The drawer of a ward cabinet needs a flat frame that ties its front, bin and slides together. Three a year.

Datum: the middle of the line through the cabinet's front corners, x right, y inward. The drawer's front is bowed; its inner face has a 657 mm radius and reaches y -42 in the middle. The slides' faces are at x ±205, and a fixed wall stands at y 408.5.

The bin hangs below: mouth 356 x 362 mm, from y 22, corners 24, flange 16 mm. Two bars under the edges have tabs 30 mm long, 10 thick and 5 high, at y 88 and 278. The handle has tenons 5 x 20 mm at (±88, -15).

The lock's axis is 13 mm below the frame. Its cam, 2 mm thick, 13 wide and 30 in reach, swings from level right to upright at y -8.8. The load is 40 N, and a pull may reach 100 N.

Everything in the drawer meets in this one plane, so a flat plate with the right cut-outs does the job. It is 5 mm ABS, milled with a 2 mm cutter, because a laser would melt the edges and drive toxic fumes, hydrogen cyanide among them, out of ABS. The bars' tabs then end flush with its top, and bin, bars and front all cement to it.

The plate is 410 mm wide and ends at y 400, 8.5 mm short of the fixed wall. Its front edge follows the bowed front, for a long glue line. The opening matches the bin's mouth and leaves 27 mm of plate at each side and 16 mm behind, enough to cover the flange.

Four edge notches, 30.4 mm long, take the tabs. Two slots of 5.6 x 20.6 mm take the handle's tenons, so that a 100 N pull goes into the plate and not only into glue. The cutter leaves a 1 mm radius in the inner corners of these notches and slots, which are filed square for the tabs and tenons.

The cam's slot runs from x -9 to 31, because the cam's tip is still 27 mm out as it rises through the plate.

The model, in CadQuery:

```python
"""Drawer rim."""

import math

import cadquery as cq

RUN_PLAY = 0.2
PANEL = 3
SHEET = 5
SLAB = 10
BOW_R = 660
BOW_OUT = 45
GUSSET_X = 88
GUSSET_TAB = (5, 20)
GUSSET_TAB_Y = -15
BIN_W = 356
BIN_YS = (22, 384)
BIN_FLANGE = 16
LOCK_L = 35
RUNNER_X = 215
SLIDE_W = 10
SLIDE_Y = 18
SLIDE_HOLES = (37, 165, 293)
CHEEK_TAB = 30
CHEEK_TAB_PITCH = 190
SIDES = (1, -1)  # right, left
BOW_Y = BOW_R - BOW_OUT
SLIDE_X = RUNNER_X - SLIDE_W
CHEEK_Y = SLIDE_Y + SLIDE_HOLES[1]
CAM_Y = LOCK_L + 1.2 - BOW_OUT
GUSSET_TABS = [(s * GUSSET_X, GUSSET_TAB_Y) for s in SIDES]


def bow_plate(half, depth, rear):
    """A flat plate with straight sides whose front edge follows the bow."""
    radius = BOW_R - depth
    corner_y = BOW_Y - math.sqrt(radius**2 - half**2)
    return (
        cq.Workplane("XY")
        .moveTo(-half, rear)
        .lineTo(-half, corner_y)
        .threePointArc((0, BOW_Y - radius), (half, corner_y))
        .lineTo(half, rear)
        .close()
        .extrude(SHEET)
    )


def slide_plate(end):
    """The frame's outline, notched for the tabs of the two bars under its edges."""
    notches = (
        cq.Workplane("XY", origin=(0, CHEEK_Y, 0))
        .rarray(2 * SLIDE_X, CHEEK_TAB_PITCH, 2, 2)
        .rect(2 * SLAB, CHEEK_TAB + 2 * RUN_PLAY)
        .extrude(SHEET)
    )
    return bow_plate(SLIDE_X, PANEL, end).cut(notches)


bin_opening = (
    cq.Workplane("XY")
    .center(0, sum(BIN_YS) / 2)
    .rect(BIN_W, BIN_YS[1] - BIN_YS[0])
    .extrude(SHEET)
    .edges("|Z")
    .fillet(24)
)

# for the lock's cam
cam_slot = (
    cq.Workplane("XY")
    .center(11, CAM_Y)
    .rect(40, 4.5)
    .extrude(SHEET)
    .edges("|Z")
    .fillet(1)
)

gusset_slots = (
    cq.Workplane("XY")
    .pushPoints(GUSSET_TABS)
    .rect(*(size + 3 * RUN_PLAY for size in GUSSET_TAB))
    .extrude(SHEET)
)

rim = (
    slide_plate(BIN_YS[1] + BIN_FLANGE)
    .cut(bin_opening)
    .cut(cam_slot)
    .cut(gusset_slots)
)

result = rim
```
